On a drone's landing gear, a crossbar meets each sloping leg, and two mirrored half shells join them; this is one of the halves, needed 960 times a year. Both tubes are 16 mm in diameter. From the point where their axes cross, the leg runs on both ways, and its upper part makes 64° with the bar. The bar's tube starts 13 mm from that point. Each tube has a 3.4 mm cross hole for an M3 bolt, square to the plane of the two axes: 6 mm up the leg and 27 mm along the bar. The bar carries a spray tank, which puts up to 35 N on each joint in a hard landing, while 74 N pushes up at the foot, 120 mm below, 62 mm outboard and 48 mm toward the craft's end. Mud and farm chemicals reach it.

At 960 a year a simple two-part mould pays, and glass-filled nylon (PA6-GF30) gives a stiff joint that doesn't corrode. The open face lies on the parting line, and one core forms both half sockets, so no slides are needed.

The sleeve reaches 16 mm down and 19 mm up the leg, and 36 mm along the bar. That length, rather than the bolts, resists the leg's bending at landing. The wall is 3 mm round the leg and 2.6 mm round the bar.

Each half stops 0.3 mm short of the middle plane. The 0.6 mm left between the halves lets the bolts squeeze the tubes before the plastic meets.

Both bolts go through the tubes' own holes, so neither tube can slide or turn. Round pads, 8 mm across at the top, give the bolt heads and nuts a flat seat on the curved shell.

CAD program (build123d, mm):

```python
"""Right tee."""

import math
from build123d import *

PITCH = {3: 0.5, 4: 0.7, 5: 0.8, 6: 1.0, 8: 1.25}
CLEAR = {3: 3.4, 4: 4.5}
UP, DOWN = (0, 0, 1), (0, 0, -1)
STANDING = (Align.CENTER, Align.CENTER, Align.MIN)


def sin(a):
    return math.sin(math.radians(a))


def cos(a):
    return math.cos(math.radians(a))


def outline(points, plane=Plane.XY, radius=0):
    """A sketch through the points, its corners rounded."""
    with BuildSketch(plane) as sketch:
        with BuildLine():
            Polyline(*points, close=True)
        make_face()
        if radius:
            fillet(sketch.vertices(), radius)
    return sketch.sketch


def hole(at, along, d, depth, thread=0, **more):
    """One row of a hole table. thread: the tapped length; d is then the thread's size."""
    return dict(at=tuple(at), along=tuple(along), d=d, depth=depth, thread=thread, **more)


def bores(holes):
    """What the holes of a table take away."""
    solids = []
    for h in holes:
        plane = Plane(h["at"], z_dir=h["along"])
        core = h["d"] - h.get("pitch", PITCH.get(h["d"], 0)) if h["thread"] else h["d"]
        solids.append(Solid.make_cylinder(core / 2, h["depth"], plane))
        if h["thread"]:
            solids.append(Solid.make_cylinder(h["d"] / 2, h["thread"], plane))
    return solids


GEAR_D = 16
SPLAY = 27.5
RAKE = 19.5
BAR_SHORT = 13
LEG = Vector(-sin(SPLAY) * cos(RAKE), -sin(RAKE), cos(SPLAY) * cos(RAKE))  # up the front right leg
TEE_D, TEE_GAP, TEE_LEG, TEE_BAR, TEE_PAD_D, TEE_PAD_H, TEE_LEG_BOLT, TEE_BAR_BOLT = 22, 0.3, (-16, 19), 36, 8, 11.5, 6, 27
TEE_ANGLE = math.degrees(math.acos(LEG.X))


def tee_runs(hand):
    """The two sleeves of a tee half, which lies in z = 0: direction, start, end."""
    return [(Vector(cos(TEE_ANGLE), hand * sin(TEE_ANGLE), 0), *TEE_LEG), (Vector(-1, 0, 0), 0, TEE_BAR)]


def tee_bores(hand):
    (leg, start, end), (bar, _, reach) = tee_runs(hand)
    return [Solid.make_cylinder(GEAR_D / 2, end - start, Plane(leg * start, z_dir=leg, x_dir=DOWN)),
            Solid.make_cylinder(GEAR_D / 2, reach - BAR_SHORT + 1, Plane(bar * (BAR_SHORT - 1), z_dir=bar, x_dir=DOWN)),
            Solid.make_cylinder(GEAR_D / 2 - 0.8, BAR_SHORT, Plane((0, 0, 0), z_dir=bar, x_dir=DOWN))]


def tee_bolts(hand):
    return [run[0] * spot for run, spot in zip(tee_runs(hand), (TEE_LEG_BOLT, TEE_BAR_BOLT))]


hand = -1

with BuildPart() as tee:
    for (way, start, end), r in zip(tee_runs(hand), (TEE_D / 2, TEE_D / 2 - 0.4)):
        plane = Plane((0, 0, 0), x_dir=way, z_dir=way.cross(Vector(DOWN)))
        revolve(outline([(start, 0), (start, r - 1), (start + 1, r), (end - 1, r), (end, r - 1), (end, 0)], plane), Axis((0, 0, 0), way))
    with Locations(*tee_bolts(hand)):
        Cone(TEE_PAD_D / 2 + 0.5, TEE_PAD_D / 2, TEE_PAD_H, align=STANDING)
    split(bisect_by=Plane.XY.offset(TEE_GAP), keep=Keep.TOP)
    add(tee_bores(hand), mode=Mode.SUBTRACT)
    add(bores([hole(p, UP, CLEAR[3], TEE_PAD_H) for p in tee_bolts(hand)]), mode=Mode.SUBTRACT)

result = tee.part
```
